- Carries the output angle of a quarter-turn valve actuator up to its switches, position sensor and indicator, and is the axle for the sun gear. Heights are from the actuator's mounting face.
- Carrier: top face at 45.5 mm, with an 8 mm hole 13 mm deep. The shaft must turn with it.
- Sun gear: two bushes of 10 mm bore, at 46.5 to 61.5 and 73.7 to 88.7. A worm pushes the gear sideways with 1.2 kN at 75.
- Deck: bush of 10 mm bore at 90 to 98.
- Four switch cams of 10 mm bore, between 98 and 136, each set to any angle by its own screw.
- Sensor gear, 146 to 150, and indicator drum, seated at 198.5. Both have D-shaped holes with the flat about 3.5 mm from the axis, and must neither slip nor lift.
- Condensation is possible above the deck.
- Make 3,000 a year.

This shaft is both an axle under load and a pointer, so it needs strength low down and fixed angles at the top.

- **Root:** an 8.04 mm seat is pressed into the carrier's 8 mm hole, and the shoulder above it sets the height. As a bare cantilever the root would see 1.2 kN × 29.5 mm = 35 N m, near 700 N/mm². Aged 17-4PH yields near 860, and the deck's bush takes part of the load. The steel also resists condensation.
- **Journal:** 9.97 mm, the same for the sun's bushes, the deck's bush and the cams, so everything slides on from above.
- **Flat:** 3.5 mm from the axis, from 146 mm up. It drives the gear and the drum. Below it the shaft stays round, so the cams can be set at any angle.
- **Holding down:** a 9.6 mm groove at 150.2 mm takes a circlip over the gear, and an M3 thread in the end takes the drum's screw.

It is turned from bar, and the flat is milled.

The part in CadQuery (millimetres):

```python
"""Centre shaft."""

import cadquery as cq

PITCH = {3: 0.5}

CARRIER_Z1 = 45.5
SHAFT_D, SHAFT_FLAT, SHAFT_TOP, FEEDBACK_Z, FEEDBACK_W = 9.97, 3.5, 198.5, 146, 4
CLIP_Z = FEEDBACK_Z + FEEDBACK_W + 0.2
CENTRE_SHAFT = [
    (0, CARRIER_Z1 - 12),
    (8.04 / 2 - 0.5, CARRIER_Z1 - 12),
    (8.04 / 2, CARRIER_Z1 - 12 + 0.5),
    (8.04 / 2, CARRIER_Z1),
    (SHAFT_D / 2, CARRIER_Z1),
    (SHAFT_D / 2, CLIP_Z),
    (9.6 / 2, CLIP_Z),
    (9.6 / 2, CLIP_Z + 1.1),
    (SHAFT_D / 2, CLIP_Z + 1.1),
    (SHAFT_D / 2, SHAFT_TOP - 0.5),
    (SHAFT_D / 2 - 0.5, SHAFT_TOP),
    (0, SHAFT_TOP),
]

shaft = cq.Workplane("XZ").polyline(CENTRE_SHAFT).close().revolve(360, (0, 0, 0), (0, 1, 0))

flat = cq.Workplane("XY", origin=(SHAFT_FLAT, 0, FEEDBACK_Z)).box(
    6 - SHAFT_FLAT, 12, SHAFT_TOP - FEEDBACK_Z, centered=(False, True, False)
)
shaft = shaft.cut(flat)

# A thread, with its core hole two pitches deeper
shaft = (
    shaft.faces(">Z")
    .workplane(origin=(0, 0, SHAFT_TOP))
    .cboreHole(3 - PITCH[3], 3, 7, depth=7 + 2 * PITCH[3])
)

result = shaft
```
